- Skin strip for one link of a ladder-climbing snake robot: shields the front hinge and lets the rear one bend.
- Datum: front hinge axis z, x aft; the strip is on +z. Body radius 28 mm.
- Below it is a bracket arm to x = 34.75, hub 22 mm wide, then 18. Its top is at z = 21.0 with full width to x = 10, or at 21.3 with a round hub. One part must suit both.
- Wires on the arm reach z = 23.5 and swing sideways. A tie round arm and wires at x = 18 to 20 reaches z = 23.8; behind it the wires leave sideways, ahead of the actuator.
- The skin ahead ends 14.5 mm before the axis and turns ±90°.
- Actuator top: z = 14.25, from x = 34.75.
- Rear hinge: parallel to y, at x = 70. Bent, 2 mm teeth at y = ±2.5, ±7.5, ±12.5 reach forward to x = 42, 43, 44.5.
- Support for the rear end: bar at x 52 to 55, notched 2.3 mm wide at y = 0, ±5, ±10 down to z = 17.5; foot at z = 16.05, with lugs notched alike from x = 59, and a wall of 26.5 mm radius at x = 61.
- Side skins start at y = ±14, with M2 screws along y at x = 38.5, z = 18. Each has a groove 1.2 mm deep at x 40.3 to 42.2, up to z = 21.2.
- 53 N anywhere; 140 yearly.

The front end is a rounded ear, which leaves at least 0.5 mm to the skin that turns past it. Its roof is at z = 24, above the wires, and rises toward the tip so that a pressed ear stays off them. Beside the wires, stepped pads stop 0.1 mm above either kind of arm, so the bracket carries the rung.

The rear end is a comb of five 2 mm teeth that stand in the bar's notches. Slots are 3 mm wide, with roots at x = 39, 40 and 42, 2.5 to 3 mm beyond the reach of the teeth that enter them. The edges of the tooth tips are chamfered by 0.4 mm.

Between the two, the strip rests solidly on the actuator. There it has room for an M2 heat-set insert in each flank, and for a 1 mm rib that keys it to each side skin.

I print it in ABS, skin up. The teeth then stand upright with the layers along them, so bending doesn't pull layers apart.

The part in FreeCAD (millimetres):

```python
"""Comb cover. A strip of the skin: the ear over one axis, then the long comb of the next.

The fork is the bracket, with an arm on the horn and one on the idler of the servo ahead; this link's own servo is the actuator,
the knuckle the support for the rear end, and the cheeks are the side skins.
"""

import math
import FreeCAD as App
import Part
from FreeCAD import Vector

LINK = 70
BODY_R = 28
WALL = 2
RIB = 1.6
GAP = 0.5  # between shells that pass each other
FIT = 0.2  # between a shell and what it lies on
LEAD_IN = 0.3
FAR = 200  # length of a cut that goes through everything
M2 = 2
INSERT_HOLE_L = 5
INSERT_WALL = 0.5  # the size of the hole; the knurl, 0.4 larger across, is melted into its wall and is left off
SERVO_L = 46.5
SERVO_W = 28.5
SERVO_NOSE = 11.25
SERVO_TAIL = SERVO_L - SERVO_NOSE
HORN_SPAN = 38  # over horn and idler
SERVO_END = LINK - SERVO_TAIL  # the far end, in the link's frame
FORK_T = 2
FORK_W, FORK_WAIST = 22, 18  # across hubs and web, and across arms and bends
HUB_SHOULDER = (10, 12)  # where the horn's hub narrows to its arm; the ear's pads bear on these shoulders
FORK_PLAY = 0.3  # the fork slides on with this clearance; then its screws draw the idler, which floats on its stub, out to the arm
HORN_ARM = HORN_SPAN / 2 + FORK_T  # the arms' outer faces
IDLER_ARM = HORN_ARM + FORK_PLAY
SLOT, TOOTH = 3, 2
COMB_PITCH = SLOT + TOOTH
ROOT_R = 1
LONG_SLOTS = (31, 30, 28)  # roots from the axis, from the middle pair outward
KNUCKLE_FROM = LINK - 9
RAMP_FROM = LINK - 16  # the long teeth sink into the knuckle
BAR = (LINK - 18, LINK - 15)
BAR_SILL = 17.5
TOOTH_EDGE = 0.4
EAR_R, EAR_TIP_R, EAR_TAPER = 14, 12.8, 10
EAR_UNDER = 18
EAR_ROOF = 24  # the ear's front is open up to its roof, over the hub and the wires
TIP_ROOF, TIP_ROOF_AT = 24.9, -10  # ahead of the pads the roof rises, so that it stays off the wires when a rung bends the tip
PAD_PLAY = 0.1  # until an ear that a rung presses bears on the horn's shoulders, or with its pads' higher step on the idler's arm
PADS_FROM, PADS_Y, PADS_R = 4, (9, 5), 5  # the wires swing between the pads, which flare toward the axis
EAR_EDGE, EAR_EDGE_R = 2.8, 11
WIRE_WAY = (17, SERVO_END + FIT)  # where the wires leave the ear
SHELL_SCREW_X, SHELL_SCREW_Z = 38.5, 18
KEY, KEY_H, KEY_TOP = (40.5, 42), 1, 21  # a rib on each side of a cover, in a groove of the cheek
NECK_END = 30.5
SIDES = (1, -1)


def both_sides(half):
    """An outline from its points on one side of the spine."""
    return [*half, *((x, -y) for x, y in reversed(half))]


def prism(points, start, end):
    """An outline seen along Z, extruded between two heights."""
    corners = [Vector(x, y, start) for x, y in points]
    return Part.Face(Part.makePolygon([*corners, corners[0]])).extrude(Vector(0, 0, end - start))


def side_prism(points):
    """An outline seen from the side, extruded across the whole body."""
    corners = [Vector(x, -BODY_R, z) for x, z in points]
    return Part.Face(Part.makePolygon([*corners, corners[0]])).extrude(Vector(0, 2 * BODY_R, 0))


def skin():
    """A link's skin, with the ramp that sinks into the knuckle."""
    on_knuckle = math.sqrt(BODY_R**2 - (LINK - KNUCKLE_FROM) ** 2)
    front, rear = -EAR_R - GAP, KNUCKLE_FROM - FIT
    points = [(front, 0), (rear, 0), (rear, on_knuckle), (RAMP_FROM, BODY_R), (front, BODY_R), (front, 0)]
    section = Part.Face(Part.makePolygon([Vector(x, y, 0) for x, y in points]))
    return section.revolve(Vector(0, 0, 0), Vector(1, 0, 0), 360)


def ear_outline(end):
    """An ear and the strip behind it, seen along its axis."""
    tip = EAR_TIP_R - EAR_R
    sides = Part.makePolygon([Vector(x, y, 0) for x, y in both_sides([(tip, EAR_TIP_R), (EAR_TAPER, EAR_R), (end, EAR_R)])])
    arc = Part.Arc(Vector(tip, -EAR_TIP_R, 0), Vector(-EAR_R, 0, 0), Vector(tip, EAR_TIP_R, 0))
    return Part.Face(Part.Wire([*sides.Edges, arc.toShape()]))


def arm(play, height):
    """The room for an arm of the fork."""
    width = FORK_WAIST + 2 * play
    bar = Part.makeBox(SERVO_END + play, width, height, Vector(0, -width / 2, 0))
    return bar.fuse(Part.makeCylinder(FORK_W / 2 + play, height)).removeSplitter()


def shoulders(play, height):
    """The room for the shoulders behind the horn's hub."""
    full, waist = FORK_W / 2 + play, FORK_WAIST / 2 + play
    return prism(both_sides([(HUB_SHOULDER[1] + play, waist), (HUB_SHOULDER[0] + play, full), (0, full)]), 0, height)


def cut_ear(cover, way_w):
    """The rounded edge of an ear, its stepped pocket for either arm of the fork, the room in which the wires swing, and their way aft."""
    start, end = Vector(0, EAR_R + FIT, BODY_R - EAR_EDGE), Vector(0, EAR_R / 2, BODY_R + FIT)
    corner = Vector(0, EAR_R + FIT, BODY_R + FIT)
    chord = end - start
    sagitta = EAR_EDGE_R - math.sqrt(EAR_EDGE_R**2 - (chord.Length / 2) ** 2)
    middle = (start + end) * 0.5 + Vector(0, chord.z, -chord.y) * (sagitta / chord.Length)
    edge = Part.Wire([Part.Arc(start, middle, end).toShape(), Part.makeLine(end, corner), Part.makeLine(corner, start)])
    rounding = Part.Face(edge).revolve(Vector(0, 0, 0), Vector(0, 0, 1), 180)

    swing = prism(both_sides([(-BODY_R, BODY_R), (PADS_FROM, BODY_R), (PADS_FROM, PADS_Y[0]), (WIRE_WAY[0], PADS_Y[1])]), 0, EAR_ROOF)
    pad_edges = [e for e in swing.Edges
                 if e.BoundBox.ZLength > EAR_ROOF / 2
                 and abs(e.CenterOfMass.x - PADS_FROM) < 0.01
                 and abs(abs(e.CenterOfMass.y) - PADS_Y[0]) < 0.01]
    swing = swing.makeFillet(PADS_R, pad_edges)
    rise = side_prism([(-BODY_R, EAR_ROOF), (PADS_FROM, EAR_ROOF), (TIP_ROOF_AT, TIP_ROOF), (-BODY_R, TIP_ROOF)])

    way_aft = Part.makeBox(WIRE_WAY[1] - WIRE_WAY[0], way_w, EAR_ROOF, Vector(WIRE_WAY[0], -way_w / 2, 0))
    way_aft = way_aft.common(Part.makeCylinder(BODY_R - WALL, LINK, Vector(0, 0, 0), Vector(1, 0, 0)))

    pocket = [arm(FIT, IDLER_ARM + PAD_PLAY), shoulders(FIT, HORN_ARM + PAD_PLAY)]
    for tool in (rounding, swing, *pocket, rise, way_aft):
        cover = cover.cut(tool).removeSplitter()
    return cover


(bar_from, bar_to), foot = BAR, SERVO_W / 2 + FIT + RIB + FIT
cover = skin().common(ear_outline(LINK).extrude(Vector(0, 0, FAR)))

# the underside: beside the fork, on the servo, and hooked over the knuckle's bar and foot
underside = side_prism([
    (-FAR, 0), (-FAR, EAR_UNDER), (NECK_END, EAR_UNDER), (NECK_END, SERVO_W / 2), (bar_from - FIT, SERVO_W / 2),
    (bar_from - FIT, BAR_SILL + FIT), (bar_to + FIT, BAR_SILL + FIT), (bar_to + FIT, foot), (LINK, foot), (LINK, 0)])
cover = cover.cut(underside).removeSplitter()
cover = cut_ear(cover, way_w=2 * BODY_R)

# the slots; the outer ones are open to the cheeks
for k, root in enumerate(LONG_SLOTS, 1):
    width = SLOT if k < len(LONG_SLOTS) else 2 * SLOT
    for side in SIDES:
        y = side * (k * COMB_PITCH - COMB_PITCH + TOOTH / 2 + width / 2)
        slot = Part.makeBox(root, width, FAR, Vector(LINK - root, y - width / 2, 0))
        slot = slot.makeFillet(ROOT_R, [e for e in slot.Edges if e.BoundBox.ZLength > FAR / 2])
        cover = cover.cut(slot)
cover = cover.removeSplitter()

tips = [e for e in cover.Edges if e.CenterOfMass.x > bar_to + 2 * FIT and e.BoundBox.XLength > TOOTH]
cover = cover.makeChamfer(TOOTH_EDGE, tips)

# the keys
for side in SIDES:
    key = prism([(KEY[0], side * EAR_R), (KEY[0] + LEAD_IN, side * (EAR_R + KEY_H)),
                 (KEY[1] - LEAD_IN, side * (EAR_R + KEY_H)), (KEY[1], side * EAR_R)], SERVO_W / 2, KEY_TOP)
    cover = cover.fuse(key)
cover = cover.removeSplitter()

for side in SIDES:
    at, inward = Vector(SHELL_SCREW_X, side * EAR_R, SHELL_SCREW_Z), Vector(0, -side, 0)
    hole_r = M2 / 2 + INSERT_WALL
    hole = Part.makeCylinder(hole_r, INSERT_HOLE_L, at, inward)
    lead_in = Part.makeCone(hole_r + LEAD_IN, hole_r, LEAD_IN, at, inward)
    cover = cover.cut(hole.fuse(lead_in))

result = cover.removeSplitter()
Part.show(result)
```
